- Couples a picker's gripper to the wrist shaft that turns it through 90°.
- Datum: wrist axis, z = 0 at the part's upper limit; the wrist's underside is 1 mm above.
- Wrist shaft: 12 mm, plain, reaches down to z = −13.5.
- Gripper shank: 20 mm, plain, 15.5 mm long; its shoulder stands at z = −30.
- Both must be held without play, and the gripper's angle must be free to set.
- Torque: 0.85 N·m.
- Side pull or push: up to 157 N at the jaws, 122 mm below the shoulder, from the picker's 20 mm kick cylinder at 0.5 MPa.
- Some users add a suction bracket: two M5 screws, 25 and 39 mm out from the axis.
- It moves with the arm, so it should be light. 400 a year.

Two plain round ends on one axis can share one split block: a 12 mm bore from above meets a 20 mm bore from below. Pinching leaves the gripper free to be set at any angle. The torque asks for only 0.85 / 0.006 = 142 N of friction at the shaft's surface, so no key is needed.

The block is milled from 6061-T6, for lightness, and left bare. It is 28 × 36 mm in plan and 30 mm high. A 2 mm slit runs through one side, with an M5 screw level with each bore, so shaft and shank are each gripped by a screw of their own. The shank's 16 mm seat resists the pull's moment of 157 × 0.122 = 19.2 N·m. The shaft bears on only 13 mm and sits higher, so its seat takes more: 157 × 0.145 = 22.8 N·m. That presses the ends of the seat with 6 × 22 800 / (12 × 13²) = 67 MPa, a quarter of the alloy's yield strength.

Opposite the slit, a tail 16 mm wide reaches 46 mm from the axis and has the two M5 threads for the bracket.

The model, in OpenSCAD:

```openscad
// Chuck clamp.

$fn = 96;

eps = 0.01;
EDGE = 0.5;

SLIT = 2;
CHUCK_H = 30;
CHUCK_HALF = 14;
CHUCK_Y = [-14, 22];
CHUCK_TAIL = [16, -46, 8, 24];  // width, tip y, depth of its top and underside
SHAFT_GRIP = 14;
SHAFT_D = 12;
SHANK_D = 20;
SCREW_Y = 16;
SCREW_Z = [-7, -21];
SCREW_D = 5.5;
SCREW_HEAD = [9.5, 2];  // diameter, depth of the counterbore
TAP_D = 5;
TAIL_SCREW_Y = [-25, -39];
TAIL_SCREW_Z = -16;
TAIL_FILLET = 3.2;

module chuck_outline() {
    hull()
        for (s = [-1, 1]) {
            translate([s * (CHUCK_HALF - 2.5), CHUCK_Y[0] + 2.5]) circle(2.5);
            translate([s * (CHUCK_HALF - 1), CHUCK_Y[1] - 1]) circle(1);
        }
}

module tail_outline() {
    half = CHUCK_TAIL[0] / 2;
    tip = CHUCK_TAIL[1];
    flare = half + TAIL_FILLET;

    hull() {
        for (s = [-1, 1])
            translate([s * (half - 1), tip + 1]) circle(1);
        translate([-half, -1]) square([2 * half, 1]);
    }
    // fillets where the tail meets the chuck
    difference() {
        translate([-flare, CHUCK_Y[0] - TAIL_FILLET])
            square([2 * flare, TAIL_FILLET + 1]);
        for (s = [-1, 1])
            translate([s * flare, CHUCK_Y[0] - TAIL_FILLET]) circle(TAIL_FILLET);
    }
}

// A cylinder along +X from the given point.
module x_hole(at, d, depth) {
    translate(at) rotate([0, 90, 0]) cylinder(d = d, h = depth);
}

module shaft_bores() {
    translate([0, 0, -CHUCK_H - eps])
        cylinder(d = SHAFT_D, h = CHUCK_H + 2 * eps);
    translate([0, 0, -CHUCK_H - eps]) {
        cylinder(d = SHANK_D, h = CHUCK_H - SHAFT_GRIP + eps);
        cylinder(r1 = SHANK_D / 2 + EDGE + eps, r2 = SHANK_D / 2, h = EDGE + eps);
    }
}

module chuck_screws() {
    for (z = SCREW_Z) {
        x_hole([-CHUCK_HALF - eps, SCREW_Y, z], SCREW_D, CHUCK_HALF + eps);
        x_hole([-CHUCK_HALF - eps, SCREW_Y, z], SCREW_HEAD[0], SCREW_HEAD[1] + eps);
        x_hole([0, SCREW_Y, z], TAP_D, CHUCK_HALF + eps);
    }
}

// the tail takes a suction bracket
module tail_screws() {
    for (y = TAIL_SCREW_Y)
        x_hole([-CHUCK_TAIL[0] / 2 - eps, y, TAIL_SCREW_Z], TAP_D, CHUCK_TAIL[0] + 2 * eps);
}

top = CHUCK_TAIL[2];
under = CHUCK_TAIL[3];

difference() {
    union() {
        translate([0, 0, -CHUCK_H]) linear_extrude(CHUCK_H) chuck_outline();
        translate([0, 0, -under]) linear_extrude(under - top) tail_outline();
    }
    shaft_bores();
    chuck_screws();
    tail_screws();
    translate([-SLIT / 2, 0, -CHUCK_H - eps])
        cube([SLIT, CHUCK_Y[1] + eps, CHUCK_H + 2 * eps]);
}
```
